A safety scanner hangs in a folded cradle between the side walls of a folded hood. The cradle is tilted to level the scanner, then clamped. This part fills the gap on each side.

- Gap: 1 mm nominal, but both neighbours are folded from 4 mm sheet and vary by some tenths.
- Positions along the hood and above the floor: the cradle's flat side runs from 10 to 71 mm, and from 153 to 187 mm high, where its bend starts.
- Three M4 screws pass through at (62, 174), (42, 163) and (20, 176); the first is the pivot.
- Loosened, the cradle must tilt freely; tightened, the hood's walls must not be drawn in.
- 160 a year, in a dry, dusty hall.

The gap cannot be folded to a tenth, so one thickness will not do. The shim is cut from 1 mm stainless sheet, and also from 0.5, 0.8 and 1.2 mm. The fitter picks the one with which the loosened cradle just tilts. Without it, the screws would have to bend the hood's stiff walls inward before they clamp.

Stainless needs no coating, which would change the thickness and rub off as the cradle tilts.

It covers nearly the cradle's whole flat side, 61 × 33 mm, and ends 1 mm below the bend so that it lies flat. Three plain 4.8 mm holes take the M4 screws, so it cannot fall out and moves with the cradle. The corners are rounded by 3 mm. Laser cutting makes all four thicknesses from one outline.

CAD program (FreeCAD, mm):

```python
"""Cradle shim. Slips in beside the cradle. It is also cut from 0.5, 0.8 and 1.2 sheet, and picked so that the loosened cradle tilts freely.

Drawn lying flat: X runs out along the hood from the vehicle's corner face, Y is the height above the floor.
"""

import FreeCAD as App
import Part
from FreeCAD import Vector

HOOD_SIDE_Z = 151
CRADLE_T = 4
CRADLE_X = (10, 71)
SCANNER_Z = 191
CRADLE_SHIM = 1  # room on each side of the cradle
CRADLE_SCREWS = [(62, 174), (42, 163), (20, 176)]  # pivot and two clamps
CLEAR = {3: 3.4, 4: 4.8, 5: 5.5, 6: 6.6, 8: 9}

x0, x1 = CRADLE_X
y0, y1 = HOOD_SIDE_Z + 2, SCANNER_Z - CRADLE_T - 1

shim = Part.makeBox(x1 - x0, y1 - y0, CRADLE_SHIM, Vector(x0, y0, -CRADLE_SHIM / 2))
corners = [e for e in shim.Edges if e.BoundBox.ZLength > CRADLE_SHIM / 2]
shim = shim.makeFillet(3, corners)

for x, y in CRADLE_SCREWS:
    shim = shim.cut(Part.makeCylinder(CLEAR[4] / 2, CRADLE_SHIM + 2, Vector(x, y, -CRADLE_SHIM / 2 - 1)))

result = shim
Part.show(result)
```
